A servo motor bolts to its machine through this piece, which also holds the front bearing. All depths are behind the mounting face.

1. Machine: 100 mm square flange, 95 h7 spigot 3 mm high, four M8 on a 115 mm circle at 45°. Nothing else may stand proud of the face.
2. Motor frame: joint face at 10 mm, bore 91 H6, four M4 × 12 cap screws at ±29, ±46 mm, driven from the front; sealed by a 1.5 mm O-ring.
3. Bearing: 47 mm outside, 14 mm wide, rear face at 21 mm; keep clear of it inside 39 mm diameter.
4. Bearing clamp ring: 74 mm flange with its underside at 3.7 mm, which must not touch the bracket; three M4 on a 60 mm circle, reaching 11.2 mm; sealed by a 1.5 mm O-ring.
5. The winding limits depth to 25 mm, or 22 mm outside a 70 mm circle.
6. Loads: 1325 N across the bearing, 590 N rearward, 14.3 N m.

Yearly need: 10,000.

Flange, bearing hub and both spigots must run true to each other, so they are one piece. At 10,000 a year I die cast it in A380 and turn the seats and joint faces.

A 4 mm web with six 3 mm ribs ties the hub to the rim. The bearing stops on a shoulder with a 41 mm bore, which touches only the outer ring. The 590 N push spreads over about 270 mm² inside the ring's rounded edge, or 2.2 MPa.

The recess under the clamp ring lies at 4 mm, which leaves 0.3 mm under the ring's flange. The screws therefore press on the bearing. Three bosses on the hub take their threads.

The frame screws' heads sink into U-shaped pockets open to top and bottom. With 4.8 mm of metal under each head, the heads end 1.2 mm below the mounting face. Pockets cored into the flange's rear face thin its heavy sections, and the frame covers them, except where the grooves along its sides run out over them.

The part in CadQuery (millimetres):

```python
"""Front bracket, with z = 0 on the mounting face and z toward the shaft's tip, so that depths behind the face are negative."""

import math
import cadquery as cq

DRAFT = 1  # outer faces of castings and mouldings
CORE_DRAFT = 2.5  # inner faces of castings
STOCK = 0.5  # on cast faces that are machined
LEAD_IN = 0.5  # chamfer on spigots, seats and shaft steps
SEAT_PLAY = 0.01  # off the diameter of a bracket's spigot, a push fit that centres the rotor in the stator
ROOT_R = 1.5  # inside corners of castings
TAP_DRILL = {3: 2.5, 4: 3.3, 5: 4.2}
CLEARANCE = {4: 4.5}
FLANGE = 100
FLANGE_T = 10
FLANGE_CORNER_D = 135
SPIGOT_D = 95  # h7
SPIGOT_H = 3
MOUNT_PCD = 115
MOUNT_HOLE_D = 9
FRAME_AT = -FLANGE_T
RELIEF = 33.2  # from the middle to the walls of the frame's hollow corners
FRONT_SEAT_D = 91
SEAT_L = 5.5  # length of the brackets' spigots
BRACKET_SCREW_X = 29
BRACKET_SCREW_Y = 46
BRACKET_GRIP = 4.8  # metal under each head
HEAD_POCKET_W = 9
SLIT_X, SLIT_W, SLIT_T = 18, 10, 0.5  # the flange's cores drain through slits in the seam, two on each flat
DRILL_PAST = 2.5  # drilled depth beyond a blind thread
CORD_GROOVE_W = 2.1
CORD_GROOVE_DEPTH = 1.15
CORD_GROOVE_FROM = 1.5
FRONT_BEARING = (20, 47, 14, 28.6)  # 6204
FRONT_BEARING_AT = -21  # its rear face
FRONT_SEAT_FIT = 0.01  # M7
WEB_T = 4
RIB_T = 3
RIBS = 6
RECESS_D = 89
RECESS_AT = -4
FRONT_HUB_D = 55
FRONT_HUB_END = FRONT_BEARING_AT - 2.5  # the shoulder behind the bearing
SPIGOT_WALL = 4
BOSS_D = 8.5
BOSS_PCD = 60
BOSS_END = -18.5  # clear of the end turns
MOUNT_CORE_D = 7.6
BOSS_CORE_D, BOSS_CORE_DEPTH = 3.1, 8
RIB_H = 6
FLANGE_CORE_FROM, FLANGE_CORE_WALL, FLANGE_CORE_DEPTH = 47.2, 1.8, 6.5
CORNER_PIN_X, CORNER_PIN_Y, CORNER_PIN_D = 30.7, 38.3, 3.6
CUP_SCREWS = 3  # M4
CUP_THREAD = 9.5
CUP_GAP = 0.3  # under the flange of the cup ring, which clamps the bearing, so that the screws' whole force goes into the bearing's ring
CUP_LEAD_IN = 0.3
CLAMP_BORE = 41  # shoulder and cup ring touch the outer ring only


def slope(angle):
    return math.tan(math.radians(angle))


def level(z):
    return cq.Workplane("XY", origin=(0, 0, z))


def turned(corners):
    """A round piece, from half its section through corners (r, z) or (r, z, radius)."""
    points = [corner[:2] for corner in corners]
    sketch = cq.Sketch().polygon([*points, points[0]])
    for r, z, radius in [corner for corner in corners if len(corner) == 3]:
        sketch.reset().vertices(cq.selectors.NearestToPointSelector((r, z, 0))).fillet(radius)
    return cq.Workplane("XZ").placeSketch(sketch.reset()).revolve(360, (0, 0, 0), (0, 1, 0))


def clipped_square(side, corner_d):
    return cq.Sketch().rect(side, side).circle(corner_d / 2, mode="i").vertices().fillet(2).reset()


def spigot(seat_d, face, way):
    """A bracket's spigot with its O-ring groove, from the joint face to its end; way is 1 or -1 along z."""
    r, floor = (seat_d - SEAT_PLAY) / 2, seat_d / 2 - CORD_GROOVE_DEPTH
    near, far = CORD_GROOVE_FROM, CORD_GROOVE_FROM + CORD_GROOVE_W
    steps = [(r, 0), (r, near), (floor, near), (floor, far), (r, far), (r, SEAT_L - LEAD_IN), (r - LEAD_IN, SEAT_L)]
    return [(radius, face + way * along) for radius, along in steps]


def mouth(d, face, way, size=LEAD_IN):
    """The chamfered mouth of a bore that runs from face along way."""
    return [(d / 2 + size, face), (d / 2, face + way * size)]


def head_pockets(z, depth, taper=0):
    """U-shaped pockets for the bracket screws' heads, open to top and bottom, from their floor at z."""
    return (
        level(z)
        .rarray(2 * BRACKET_SCREW_X, 2 * BRACKET_SCREW_Y + HEAD_POCKET_W, 2, 2)
        .slot2D(2 * HEAD_POCKET_W - 0.4, HEAD_POCKET_W - 0.4, 90)
        .extrude(depth, taper=-taper)
    )


def cored(sketch, z, depth, radius=1):
    """Drafted pockets with rounded floors, sunk upward from the faces of a sketch at z."""
    return level(z).placeSketch(sketch).extrude(depth, taper=CORE_DRAFT).faces(">Z").edges().fillet(radius)


def bays(inner, outer, boss_r):
    """The openings between the ribs that tie a bearing hub to the rim."""
    return (
        cq.Sketch()
        .circle(outer)
        .circle(inner, mode="s")
        .parray(BOSS_PCD / 2, 0, 360, RIBS)
        .rect(outer, RIB_T, mode="s")
        .reset()
        .parray(BOSS_PCD / 2, 0, 360, CUP_SCREWS)
        .circle(boss_r, mode="s")
        .reset()
        .clean()
        .vertices()
        .filter(lambda v: abs(v.Y) > 0.01)
        .fillet(1.6)
        .reset()
    )


def flange_cores():
    """The pockets in the front flange's rear face, which the frame mostly covers, and their slits."""
    back, side = FRAME_AT - STOCK, FLANGE - 2 * FLANGE_CORE_WALL
    between_slits = 2 * SLIT_X - SLIT_W - 3
    sketch = (
        cq.Sketch()
        .rect(side, 2 * (RELIEF - FLANGE_CORE_WALL))
        .rect(2 * (BRACKET_SCREW_X - HEAD_POCKET_W / 2 - FLANGE_CORE_WALL), side)
        .circle(FLANGE_CORE_FROM, mode="s")
        .rect(between_slits, 2 * FLANGE, mode="s")
        .rect(2 * FLANGE, between_slits, mode="s")
        .clean()
        .vertices()
        .fillet(1)
        .reset()
        .rarray(2 * CORNER_PIN_X, 2 * CORNER_PIN_Y, 2, 2)
        .circle(CORNER_PIN_D / 2)
        .reset()
    )
    slits = (
        level(back)
        .rarray(FLANGE, 2 * SLIT_X, 2, 2)
        .rect(3 * FLANGE_CORE_WALL, SLIT_W - 2)
        .rarray(2 * SLIT_X, FLANGE, 2, 2)
        .rect(SLIT_W - 2, 3 * FLANGE_CORE_WALL)
        .extrude(STOCK + SLIT_T, taper=10)
    )
    return cored(sketch, back, FLANGE_CORE_DEPTH, radius=0.6).union(slits)


def front_casting():
    """The front bracket as it leaves the die, parted at the flange's rear face."""
    lean, back, face = slope(CORE_DRAFT), FRAME_AT - STOCK, SPIGOT_H + STOCK
    floor, web, shoulder, rim_end = RECESS_AT + STOCK, RECESS_AT - WEB_T, FRONT_BEARING_AT + STOCK, FRAME_AT - SEAT_L - STOCK
    bore, hole, rim = FRONT_BEARING[1] / 2 - STOCK, CLAMP_BORE / 2 - STOCK, FRONT_SEAT_D / 2 - SPIGOT_WALL
    flange = (
        level(back)
        .placeSketch(clipped_square(FLANGE, FLANGE_CORNER_D))
        .extrude(FLANGE_T + 2 * STOCK, taper=DRAFT)
        .cut(cq.Workplane("XY").cylinder(4 * FLANGE_T, SPIGOT_D / 2 - 2))
    )
    spigots = turned([  # both spigots and the web
        (0, floor), (RECESS_D / 2 - STOCK - (face - floor) * lean, floor, ROOT_R), (RECESS_D / 2 - STOCK, face),
        (SPIGOT_D / 2 + STOCK - 0.15, face), (SPIGOT_D / 2 + STOCK, STOCK, 0.6), (SPIGOT_D / 2 + 2, STOCK), (SPIGOT_D / 2 + 2, back),
        (FRONT_SEAT_D / 2 + STOCK + 0.2, back, 0.6), (FRONT_SEAT_D / 2 + STOCK, rim_end), (rim + 0.6, rim_end), (rim, web - RIB_H), (0, web - RIB_H),
    ])
    hub = (  # bearing hub with its screw bosses
        cq.Sketch()
        .circle(FRONT_HUB_D / 2)
        .parray(BOSS_PCD / 2, 0, 360, CUP_SCREWS)
        .circle(BOSS_D / 2)
        .reset()
        .clean()
        .vertices()
        .filter(lambda v: abs(math.hypot(v.X, v.Y) - FRONT_HUB_D / 2) < 0.01)
        .fillet(1.8)
        .reset()
    )
    bosses = level(web - RIB_H).placeSketch(hub).extrude(BOSS_END - web + RIB_H, taper=CORE_DRAFT)
    neck, nose = [FRONT_HUB_D / 2 - (web - RIB_H - z) * lean for z in (BOSS_END, FRONT_HUB_END)]
    hub_end = turned([(0, BOSS_END), (neck, BOSS_END), (nose, FRONT_HUB_END, ROOT_R), (0, FRONT_HUB_END)])
    seat = turned([  # the bearing's seat and its shoulder
        (0, floor), (bore, floor), (bore - (floor - shoulder) * lean, shoulder, 0.8), (hole, shoulder), (hole - 0.2, FRONT_HUB_END), (0, FRONT_HUB_END),
    ])
    mount_cores = (
        level(back)
        .polarArray(MOUNT_PCD / 2, 45, 360, 4)
        .circle(MOUNT_CORE_D / 2)
        .extrude(FLANGE_T + 2, taper=-CORE_DRAFT)
    )
    return (
        flange.union(spigots)
        .union(bosses)
        .union(hub_end)
        .cut(cored(bays(FRONT_HUB_D / 2 + 0.2, rim - 0.2, BOSS_D / 2 + 0.2), web - RIB_H, RIB_H))
        .cut(seat)
        .cut(head_pockets(FRAME_AT + BRACKET_GRIP, FLANGE_T, CORE_DRAFT))
        .cut(flange_cores())
        .cut(mount_cores)
        .cut(boss_cores())
    )


def boss_cores():
    """Tapered leads for the drills in the hub's bosses."""
    return (
        level(RECESS_AT + STOCK)
        .polarArray(BOSS_PCD / 2, 0, 360, CUP_SCREWS)
        .circle(BOSS_CORE_D / 2)
        .extrude(-BOSS_CORE_DEPTH, taper=2)
    )


FRONT_PILOT = [(SPIGOT_D / 2 - LEAD_IN, SPIGOT_H), (SPIGOT_D / 2, SPIGOT_H - LEAD_IN), (SPIGOT_D / 2, 0), (FLANGE_CORNER_D / 2 + 1, 0)]
FRONT_RECESS = [*mouth(RECESS_D, SPIGOT_H, -1), (RECESS_D / 2, RECESS_AT, 1)]
FRONT_JOINT = [(FLANGE_CORNER_D / 2 + 1, FRAME_AT), *spigot(FRONT_SEAT_D, FRAME_AT, -1)]
CUP_AT = RECESS_AT + CUP_GAP  # the underside of the cup ring's flange
CUP_GROOVE = [(FRONT_BEARING[1] / 2 + CORD_GROOVE_W, z) for z in (RECESS_AT, CUP_AT - CORD_GROOVE_DEPTH)]
FRONT_SEAT = [
    *CUP_GROOVE,
    *mouth(FRONT_BEARING[1] - FRONT_SEAT_FIT, CUP_AT - CORD_GROOVE_DEPTH, -1, CUP_LEAD_IN),
    ((FRONT_BEARING[1] - FRONT_SEAT_FIT) / 2, FRONT_BEARING_AT),
    (CLAMP_BORE / 2, FRONT_BEARING_AT),
    (CLAMP_BORE / 2, FRONT_HUB_END - 1),
]

between = (BOSS_PCD + BOSS_D) / 2 + 3
hub = [(between, FRAME_AT - SEAT_L), (between, FRONT_HUB_END - 1)]
bracket = (
    front_casting()
    .intersect(turned([*FRONT_PILOT, *FRONT_JOINT, *hub, *FRONT_SEAT[::-1], *FRONT_RECESS[::-1]]))
    .copyWorkplane(level(SPIGOT_H))
    .polarArray(MOUNT_PCD / 2, 45, 360, 4)
    .hole(MOUNT_HOLE_D)
    .rarray(2 * BRACKET_SCREW_X, 2 * BRACKET_SCREW_Y, 2, 2)
    .hole(CLEARANCE[4])
    .copyWorkplane(level(RECESS_AT))
    .polarArray(BOSS_PCD / 2, 0, 360, CUP_SCREWS)
    .cboreHole(TAP_DRILL[4], 4, CUP_THREAD, CUP_THREAD + DRILL_PAST)
)

result = bracket
```
